Behind the mast of a driverless stacker, two 5 mm leads climb to the head on each side and need protection over the last stretch. The datum is the 22 mm hole through which they pass the top cross-plate, at its underside. They come up through another plate, whose top face is 351 mm lower, by a hole 31 mm further forward. Their M12 plugs, 15 mm across, are drawn through too. A lifting chain runs 67 mm in front of the datum, and the top plate's edge is 33 mm behind it. There are two such runs in a truck, so 400 a year.

The leads need a smooth, closed channel that stands up to knocks but carries no load. Rectangular S235 tube, sawn to length and welded to the top plate at one end, is enough.

The section is 30 x 80 with a 3 mm wall, and its 30 mm side points fore and aft. That leaves 24 mm inside, so a 15 mm plug passes beside a 5 mm lead. Centred on the hole, the tube stays 52 mm clear of the chain and 18 inside the plate's rear edge.

It is 320 mm long, so it ends 31 mm above the lower plate. The leads use that gap to step back the 31 mm between the two holes. There are no holes or brackets to make. But the leads bend round the inner edge of the lower end, which would chafe them if it were left sharp from the saw. So that edge is rounded to 1 mm before the tube is welded on.

The part in build123d (millimetres):

```python
"""Upper duct. Its lower end is at z = 0, and the brief's datum at z = 320; x runs fore and aft."""

import math
from build123d import *

RAIL_Z = (60, 2040)
TOP_TIE_Z = RAIL_Z[1]
UPPER_DUCT = (355, 220, 1720)
CUT = Mode.SUBTRACT
HERE = Location()


def unit(a, b):
    return (Vector(*b[:2]) - Vector(*a[:2])).normalized()


def outline(corners, closed=True):
    """A wire through corners (x, y) or (x, y, radius)."""
    stops, edges = [], []
    for k, c in enumerate(corners):
        p, r = Vector(*c[:2]), c[2] if len(c) > 2 else 0
        if r and (closed or 0 < k < len(corners) - 1):
            u, v = unit(c, corners[k - 1]), unit(c, corners[(k + 1) % len(corners)])
            half = math.acos(u.dot(v)) / 2
            stops.append((p + u * (r / math.tan(half)), p + (u + v).normalized() * (r / math.sin(half) - r), p + v * (r / math.tan(half))))
        else:
            stops.append((p,))
    for k, stop in enumerate(stops):
        following = stops[(k + 1) % len(stops)][0]
        if len(stop) == 3:
            edges.append(Edge.make_three_point_arc(*stop))
        if (closed or k < len(stops) - 1) and (stop[-1] - following).length > 1e-6:
            edges.append(Edge.make_line(stop[-1], following))
    return Wire(edges)


def region(corners):
    face = Face(outline(corners))
    return face if face.normal_at().Z > 0 else -face


def oblong(xs, ys, r=0):
    (x0, x1), (y0, y1) = sorted(xs), sorted(ys)
    return [(x0, y0, r), (x1, y0, r), (x1, y1, r), (x0, y1, r)]


def about(middle, size):
    return middle - size / 2, middle + size / 2


def slab(corners, t, at=HERE, mode=Mode.ADD):
    extrude(at * region(corners), t, dir=Plane(at).z_dir, mode=mode)


def block(xs, ys, zs, r=0, mode=Mode.ADD):
    slab(oblong(xs, ys, r), abs(zs[1] - zs[0]), Pos(0, 0, min(zs)), mode)


UPPER_DUCT_SIZE = (30, 80)
DUCT_WALL = 3
DUCT_ROUND = 1  # inside the lower end, where the leads bend
size = UPPER_DUCT_SIZE
length = TOP_TIE_Z - UPPER_DUCT[2]

with BuildPart() as tube:
    block(about(0, size[0]), about(0, size[1]), (0, length), 2 * DUCT_WALL)
    block(about(0, size[0] - 2 * DUCT_WALL), about(0, size[1] - 2 * DUCT_WALL), (0, length), DUCT_WALL, CUT)
    fillet(tube.faces().sort_by(Axis.Z)[0].inner_wires()[0].edges(), DUCT_ROUND)

result = tube.part
```
